Small conductor that joins the first coil of a motor phase to its supply lead. With three phases to a motor, 60,000 are needed a year.

- The coil's end is a 0.8 mm enamelled wire, stripped at the tip, that rises through the insulating ring beneath.
- The supply lead, AWG20, is soldered on 3 mm from the wire, centre to centre.
- The part lies in a bed in the insulating ring: 6 mm long with round ends, 3 mm wide and 1 mm deep, centred on both joints. It must not stand out of the bed.
- Current: 3.5 A continuous, and about 9 A in short peaks (3.5 × 8 / 3).
- Both joints are soldered, then buried in resin. The winding may reach 155 °C.

All this part has to do is conduct and take solder, so it is a flat strip of ETP copper, blanked in one die.

It is 5.6 mm long and 2.6 mm wide with round ends, which leaves 0.2 mm of play all round in the bed. At 0.8 mm thick it stays 0.2 mm below the bed's edge.

Two holes lie 3 mm apart. The coil's wire comes up through one of 1 mm with 0.1 mm to spare all round, a gap that solder fills well. The other is for the supply lead, and is 1.2 mm: a stranded AWG20 conductor, 19 strands of 0.2 mm, is about 1 mm across, so a hole of 1 mm would leave no gap for solder. The wider hole gives the lead the same 0.1 mm all round. The tab must therefore lie with its wider hole at the lead's end. There is 1.9 mm of copper between the holes. Beside the wire's hole there is 0.8 mm, as much as the strip is thick, so the punch doesn't tear the edge. Beside the lead's there is 0.7 mm, which soft copper still bears.

The narrowest section, beside the lead's hole, is 1.4 × 0.8 = 1.12 mm². At 3.5 A it carries 3.1 A/mm², against 7 in the coil's own wire, so the tab adds no hot spot.

The part in CadQuery (millimetres):

```python
"""Phase tab."""

import cadquery as cq

TAIL_OUT = (38, -5)
TAIL_HOLE = 1
LINK_T = 0.8
LINK_EYE = 2.6
LEAD_AT = (41, -5)
LEAD_HOLE = 1.2  # a stranded AWG20 conductor is about 1 across


def phase_tab():
    span = LEAD_AT[0] - TAIL_OUT[0]
    return (
        cq.Workplane("XY")
        .moveTo(TAIL_OUT[0] + span / 2, TAIL_OUT[1])
        .slot2D(span + LINK_EYE, LINK_EYE)
        .extrude(LINK_T)
        .faces(">Z")
        .workplane(origin=(0, 0, LINK_T))
        .pushPoints([TAIL_OUT])
        .hole(TAIL_HOLE)
        .pushPoints([LEAD_AT])
        .hole(LEAD_HOLE)
    )


result = phase_tab()
```
